At its driven end, a sludge auger's 30 mm shaft passes through a plate into a sealed chain case. Design the housing that carries the bearing and keeps sludge out of the case.

Datum: the plate's machined face on the sludge side.
- The plate has a 66 mm bore and six M6 threads on an 85 mm circle. It is 9 mm thick here.
- Ball bearing 30 × 55 × 13 mm, from 0 to 13 mm on the sludge side.
- Two lip seals, 30 × 42 × 7 mm, of the pressure type for 5 bar.
- The auger's end collar turns 36 mm from the datum.
- Load: 6 kN across from the chain, and 3.7 kN along the shaft either way when a stone jams.
- Water outside at 1 bar.
- 60 a year.

Bearing, seals and spigot must share one axis, or the lips wear on one side. All these seats are turned in one set-up from S355 bar, which at this number is cheaper than a casting.

The housing bolts on from the sludge side, with a 65.95 mm spigot 7 mm long in the plate's bore. The flange is 102 mm across and 12 mm thick. A 68 mm nose runs on to 34 mm and leaves 2 mm to the turning collar.

Thrust toward the auger meets a shoulder behind the bearing and pulls on six M6 screws, about 0.6 kN each. Thrust the other way meets a circlip in a 58 mm groove and presses the flange onto its seat.

Both seals sit beyond the bearing in a 42 mm seat, one behind the other, so the second still guards the bearing when the first is worn. A 3 mm lip outside shields them from stones. The flange is bedded in sealant and its screws go in with thread locker, as the joint and the plate's through threads both lead into the case.

CAD program (FreeCAD, mm):

```python
"""Drive housing."""

from math import cos, radians, sin

import FreeCAD as App
import Part
from FreeCAD import Vector

CLEAR = {3: 3.4, 4: 4.5, 5: 5.5, 6: 6.6, 8: 9, 10: 11, 12: 13.5, 16: 17.5, 20: 20.5, 22: 22.5, 36: 36.5}
SLIP = 0.05
CIRCLIPS = {47: (49.5, 1.85, 1.75), 55: (58, 2.15, 2)}  # DIN 472: the groove's diameter and width, the clip's thickness
AUGER_BEARING, AUGER_SEAL = (30, 55, 13), (30, 42, 7)  # 6006 behind two lip seals
HOUSING_L, HOUSING_SPIGOT, HOUSING_FLANGE = 34, 66, 12
DRIVE_FLANGE_D = 102
DRIVE_PCD = 85


def polar(r, angle):
    return r * cos(radians(angle)), r * sin(radians(angle))


def ring(pcd, count, start=0):
    return [polar(pcd / 2, start + 360 * k / count) for k in range(count)]


def half_section(*points):
    """Points (radius, height), to revolve about z."""
    return Part.Face(Part.makePolygon([Vector(r, 0, z) for r, z in points + points[:1]]))


def clip_groove(bore, seat, z, way):
    """Points of a circlip's groove in a seat of that radius, from the bearing's face outward."""
    d, width, _ = CIRCLIPS[bore]
    return [(seat, z), (d / 2, z), (d / 2, z + way * width), (seat, z + way * width)]


def housing_section(flange_d, spigot_l):
    _, outside, floor = AUGER_BEARING
    seat, seal, spigot = outside / 2, AUGER_SEAL[1] / 2, (HOUSING_SPIGOT - SLIP) / 2
    r, lip = flange_d / 2, HOUSING_L - 3
    return half_section((seat + 1, -spigot_l), (spigot - 0.5, -spigot_l), (spigot, 0.5 - spigot_l), (spigot, 0), (r, 0), (r, HOUSING_FLANGE - 1), (r - 1, HOUSING_FLANGE),
                        (34, HOUSING_FLANGE), (34, HOUSING_L - 4), (30, HOUSING_L), (16, HOUSING_L), (16, lip), (seal, lip), (seal, lip - 2 * AUGER_SEAL[2]),
                        (seat - 3, floor + 1), (seat - 3, floor), (seat, floor), *clip_groove(outside, seat, 0, -1), (seat, 1 - spigot_l))


part = housing_section(DRIVE_FLANGE_D, 7).revolve(Vector(0, 0, 0), Vector(0, 0, 1), 360)
holes = [Part.makeCylinder(CLEAR[6] / 2, HOUSING_FLANGE + 2, Vector(x, y, -1)) for x, y in ring(DRIVE_PCD, 6)]

result = part.cut(holes)
Part.show(result)
```
